- Turns the drive through 90° in an indexer's gearhead, at 3:1. Stations are measured along its own axis from the point where the two axes cross.
- Ring gear: 30 teeth, module 3.25, pressure angle 20°, right-hand spiral 30°, face 14 mm, profile shift −0.3. Its tooth spaces are 0.3 module wider than standard.
- Two bearings 20 × 47 × 14, starting at 55 and 89 mm.
- A spur wheel with an 18 mm bore drives it, from 103 to 127 mm, by a 6 × 6 × 20 key. In service the wheel must go back on without force through the balls.
- The pinion enters the case from the spur wheel's side, through a Ø41 hole. Before that hole lies a shim with a Ø40 bore, which is put in first.
- Up to 36 N·m at 135 rpm, both ways, in grease.
- 600 a year. There is no machine to grind spiral bevel flanks.

Three to one against 30 teeth gives 10 teeth. At the small end their root circle is only 20.5 mm across, which leaves no room for a bore, so pinion and shaft are one piece.

So few teeth would be undercut and thin at the root. I shift the profile by +0.3 and make each tooth 0.3 module, or 1 mm, thicker, which fills the ring gear's wider spaces. The tips then measure Ø39.3 and pass the shim's Ø40 bore, the narrowest place, with 0.35 mm a side.

The teeth are gashed, then finished on five axes. As nothing grinds them afterwards, I choose 31CrMoV9 and nitride it: there is no quench to move the flanks. I estimate contact stress at up to 1,070 MPa against 1,250 allowed, still to be tested.

The keyed seat is weakest: taken as 14.5 mm across, it sees 16 × 36,000 / (π × 14.5³) = 60 MPa in torsion. An M6 thread in the end lets a screw draw the wheel on.

The model, in build123d:

```python
"""Bevel pinion."""

import math
from functools import cache
from build123d import *

K5 = 0.01  # over size: seat of a ball bearing's inner ring
PITCH = {2.5: 0.45, 3: 0.5, 4: 0.7, 5: 0.8, 6: 1, 8: 1.25, 10: 1.5, 16: 1.5}  # ISO 261; M16 is fine
TAP_DRILL = {2.5: 2.05, 3: 2.5, 4: 3.3, 5: 4.2, 6: 5, 8: 6.8, 10: 8.5, 16: 14.5}
RELIEF_R, RELIEF_RAMP = 0.6, 15  # DIN 509 E at a ground shoulder: radius, and angle of the run-out
RELIEF = (2.5, 0.3, RELIEF_R)
PINION_BEARING = (20, 47, 14)  # ISO 15 6204
KEY_EDGE = 0.4
SPUR_KEY = (6, 6, 20, 3.5, 2.8)
SPUR_CLIP = (17, 1.2, 2.4, 3.9, 3.6, 2)
CLIP_PLAY = 0.1
PINION_BEARINGS_Y = (55, 89)
SPUR_BORE = 18
SPUR_Y = (111, 127)
PINION_END, PINION_THREAD, PINION_CONE = SPUR_Y[1] + 3, (6, 16), 9.6  # DIN 332 D M6, by which a screw draws the wheel on in service
PINION_STACK_END = PINION_BEARINGS_Y[1] + PINION_BEARING[2]
BEVEL_MODULE, BEVEL_TEETH, RING_TEETH, BEVEL_SHIFT = 3.25, 10, 30, 0.3
BEVEL_ADDENDUM, BEVEL_DEDENDUM, BEVEL_THICKER = 0.8, 1, 0.3  # in modules; the pinion's teeth are thicker by what the ring gear's spaces are wider
PRESSURE_ANGLE = 20
SPIRAL_ANGLE = 30
BEVEL_FACE = 14
BEVEL_BACKLASH = 0.12
PINION_ROOT_R = 0.75
CONE_DISTANCE = BEVEL_MODULE * math.hypot(BEVEL_TEETH, RING_TEETH) / 2
BEVEL_PINION = (BEVEL_TEETH, RING_TEETH, BEVEL_SHIFT, BEVEL_THICKER, -1)
DOWN = (Align.CENTER, Align.CENTER, Align.MAX)


def seat(origin, axis, across=None):
    """A place whose z lies along axis and whose x lies along across."""
    return Location(Plane(origin, x_dir=across, z_dir=axis))


def spaced(angles):
    """A list of angles, or a count of them evenly spaced from +x."""
    return [360 * k / angles for k in range(angles)] if isinstance(angles, int) else angles


def radial(r, angles, z):
    """Places that look outward from the z axis."""
    return [Rot(0, 0, a) * seat((r, 0, z), (1, 0, 0), (0, 0, 1)) for a in spaced(angles)]


def half_section(*corners, zero=0):
    """Outline of a turned piece: (diameter, station), with a third size for a chamfer or, if negative, a radius."""
    with BuildSketch(Plane.XZ) as section:
        Polygon(*[(c[0] / 2, c[1] - zero) for c in corners], align=None)
        for d, z, size in [c for c in corners if len(c) == 3]:
            corner = section.vertices().sort_by_distance((d / 2, z - zero, 0))[0]
            if size > 0:
                chamfer(corner, size)
            else:
                fillet(corner, -size)
    return section.sketch


def groove(d, floor, start, width):
    """Corners of a groove, for a half section that runs toward higher stations."""
    return [(d, start), (floor, start), (floor, start + width), (d, start + width)]


def relief(d, shoulder, side, size=RELIEF):
    """Corners of the grinding relief of a seat that lies to this side of its shoulder."""
    width, depth, radius = size
    floor, flat = d - 2 * depth, width - depth / math.tan(math.radians(RELIEF_RAMP))
    return [(floor, shoulder, -radius), (floor, shoulder + side * flat), (d, shoulder + side * width)][::side]


def clip_groove(d, clip, start):
    return groove(d, clip[0], start, clip[1] + CLIP_PLAY)


@cache
def blind_hole(d, depth, drill, drill_depth):
    """A tapped or reamed hole down from z = 0, with its pilot hole and drill point."""
    with BuildPart() as hole:
        revolve(half_section((0, 0), (d, 0), (d, -depth), (drill, -depth), (drill, -drill_depth), (0, -drill_depth - 0.18 * drill)), Axis.Z)
    return hole.part


def tap(places, d, depth):
    with Locations(*places):
        add(blind_hole(d, depth, TAP_DRILL[d], depth + 2 * PITCH[d]), mode=Mode.SUBTRACT)


def centre_depth(cone):
    return cone / 2 / math.tan(math.radians(30))


def tapped_centre(places, screw, cone):
    """DIN 332 D."""
    tap(places, *screw)
    with Locations(*places):
        Cone(0, cone / 2, centre_depth(cone), align=DOWN, mode=Mode.SUBTRACT)


def key_seat(key, shaft_d, middle, angle=0):
    """The floor of a keyway in a shaft along z."""
    return radial(shaft_d / 2 - key[3], [angle], middle)[0]


def key_pocket(key, corner):
    with BuildPart() as pocket:
        with BuildSketch():
            SlotOverall(key[2], key[0])
        extrude(amount=key[1])
        if corner:
            fillet(pocket.edges().group_by(Axis.Z)[0], corner)
    return pocket.part


def shaft_keyway(key, shaft_d, middle, angle=0, corner=0):
    with Locations(key_seat(key, shaft_d, middle, angle)):
        add(key_pocket(key, corner), mode=Mode.SUBTRACT)


def polar(r, angle):
    return r * math.cos(angle), r * math.sin(angle)


def bevel_cones(teeth, mate, shift):
    """Pitch, tip and root cone angles of a bevel gear."""
    pitch = math.atan2(teeth, mate)
    return pitch, pitch + (BEVEL_ADDENDUM + shift) * BEVEL_MODULE / CONE_DISTANCE, pitch - (BEVEL_DEDENDUM - shift) * BEVEL_MODULE / CONE_DISTANCE


def on_cone(distance, pitch, angle):
    """(diameter, station) where the cone of this angle meets the heel or toe face at that cone distance."""
    ray = distance / math.cos(angle - pitch)
    return 2 * ray * math.sin(angle), ray * math.cos(angle)


def bevel_flank(gear, side, distance, cone):
    """A point on one side of a spiral bevel gear's tooth space, apex at the origin: a spherical involute along a logarithmic spiral."""
    teeth, mate, shift, thicker, hand = gear
    pitch, spiral = math.atan2(teeth, mate), math.radians(SPIRAL_ANGLE)
    alpha = math.atan(math.tan(math.radians(PRESSURE_ANGLE)) / math.cos(spiral))
    base = math.asin(math.sin(pitch) * math.cos(alpha))

    def involute(angle):
        angle = max(angle, base)
        return math.acos(math.cos(angle) / math.cos(base)) / math.sin(base) - math.acos(math.tan(base) / math.tan(angle))

    def ray(reach, angle, side):
        half = (math.pi / 2 - 2 * shift * math.tan(alpha) - thicker + BEVEL_BACKLASH / BEVEL_MODULE) / teeth + involute(angle) - involute(pitch)
        wound = hand * math.tan(spiral) * math.log(reach / (CONE_DISTANCE - BEVEL_FACE / 2)) / math.sin(pitch)
        return Vector(*polar(math.sin(angle), wound + side * half), math.cos(angle))

    reach = distance
    for _ in range(3):
        way = ray(reach, cone, side)
        reach = distance / way.dot(ray(distance, pitch, 0))
    return way * reach


def bevel_gap(gear, root_radius):
    """One tooth space, with its root fillets."""
    _, tip, root = bevel_cones(*gear[:3])
    leg, sections = 0.75 * root_radius, []
    for distance in [CONE_DISTANCE + 1 - (BEVEL_FACE + 3) * k / 5 for k in range(6)]:
        foot = root + leg / distance
        cones = [foot + (tip - foot) * k / 5.3 for k in range(7)]
        left, right = ([bevel_flank(gear, side, distance, cone) for cone in cones[::side]] for side in (-1, 1))
        corners = [bevel_flank(gear, side, distance, root) for side in (-1, 1)]
        across = corners[1] - corners[0]
        inward = across * min(leg / math.cos(math.radians(SPIRAL_ANGLE)) / across.length, 0.49)
        flanks = [Edge.make_spline(points, parameters=list(range(7))) for points in (left, right)]
        floor = corners[0] + inward, corners[1] - inward
        sections.append(Wire([flanks[0], Edge.make_bezier(left[-1], corners[0], floor[0]), Edge.make_line(*floor),
                              Edge.make_bezier(floor[1], corners[1], right[0]), flanks[1], Edge.make_line(right[-1], left[0])]))
    return Solid.make_loft(sections)


SPUR_KEY_Y, SPUR_SEAT = (PINION_STACK_END + SPUR_Y[1]) / 2, SPUR_BORE + K5
PINION_CENTRE = Pos(0, 0, PINION_END)


def make_bevel_pinion_blank():
    pitch, tip, root = bevel_cones(BEVEL_TEETH, RING_TEETH, BEVEL_SHIFT)
    toe, journal = CONE_DISTANCE - BEVEL_FACE, PINION_BEARING[0] + K5
    nose, heel = on_cone(toe, pitch, tip), on_cone(CONE_DISTANCE, pitch, root - 0.01)
    with BuildPart() as blank:
        revolve(half_section(
            (0, nose[1]), nose, on_cone(CONE_DISTANCE, pitch, tip), heel, (heel[0], PINION_BEARINGS_Y[0]),
            *relief(journal, PINION_BEARINGS_Y[0], 1), (journal, PINION_STACK_END - 1.5), (SPUR_SEAT, PINION_STACK_END - 0.5),
            *clip_groove(SPUR_SEAT, SPUR_CLIP, SPUR_Y[1]), (SPUR_SEAT, PINION_END, 0.3), (0, PINION_END)), Axis.Z)
    return blank.part


with BuildPart() as pinion:
    add(make_bevel_pinion_blank())
    with PolarLocations(0, BEVEL_TEETH):
        add(bevel_gap(BEVEL_PINION, PINION_ROOT_R), mode=Mode.SUBTRACT)
    shaft_keyway(SPUR_KEY, SPUR_BORE, SPUR_KEY_Y, corner=KEY_EDGE)
    tapped_centre([PINION_CENTRE], PINION_THREAD, PINION_CONE)

result = pinion.part
```
